The core of a cast-resin voltage transformer is in two halves and must be earthed through the steel holder beneath it. This part makes that link, and is then buried for good.

- Datum: the core's flat underside is z = 0, and the halves meet at y = 0. The core reaches x = 27.5 mm.
- The holder's seat covers the underside out to x = 15 mm. From y = 32 to 52 mm an arm of the holder runs on outward, flat to about x = 32 mm, with its underside at z = -1.5 mm.
- Both halves and the arm must be joined to it electrically.
- It carries only charging current, a few milliamps.
- The core is wrapped with tape afterwards, so nothing may stand up or cut the wrap.
- 3,000 a year.

Two levels 1.5 mm apart have to be bridged, so the part is a flat strip with one joggle. Soft copper takes solder and bends without cracking; I cut it from 0.5 mm sheet, bend it and tin it.

It is 8 mm wide. Centred at x = 22 mm, it clears the seat by 3 mm and stays 1.5 mm inside the core's edge. The upper flat runs from y = -22 to about 22 mm, which gives each half some 20 mm to solder to. It then drops 1.5 mm at 30° and runs on to y = 48 mm, so about 16 mm lies under the arm.

The shallow angle and the 1 mm inside radii keep the step smooth under the tape. At a few milliamps the 4 mm² section is far more than the current needs; handling and soldering set it.

The part in build123d (millimetres):

```python
"""Earth strip. Earths the core once: it is soldered to the scraped outer turn of both halves, and to the holder.

Drawn lengthwise along X, with z = 0 at the upper flat's underside. To place it by the core's datum, turn it
90 degrees about Z, so that its +X points to the core's +y, and move it to x = 22, y = 0, z = -0.5.
"""

from math import radians, tan
from build123d import *

HOLDER_T = 1.5
BOND_W = 8
BOND_T = 0.5
BOND_R = 1
BOND_ANGLE = 30
BOND_STEP_Y = 22
BOND_END_Y = 48

with BuildPart() as strip:
    with BuildSketch(Plane.XZ):
        with BuildLine():
            top, low, foot = BOND_T / 2, BOND_T / 2 - HOLDER_T, BOND_STEP_Y + HOLDER_T / tan(radians(BOND_ANGLE))
            FilletPolyline((-BOND_STEP_Y, top), (BOND_STEP_Y, top), (foot, low), (BOND_END_Y, low), radius=BOND_R + BOND_T / 2)
        trace(line_width=BOND_T)
    extrude(amount=BOND_W / 2, both=True)

result = strip.part
```
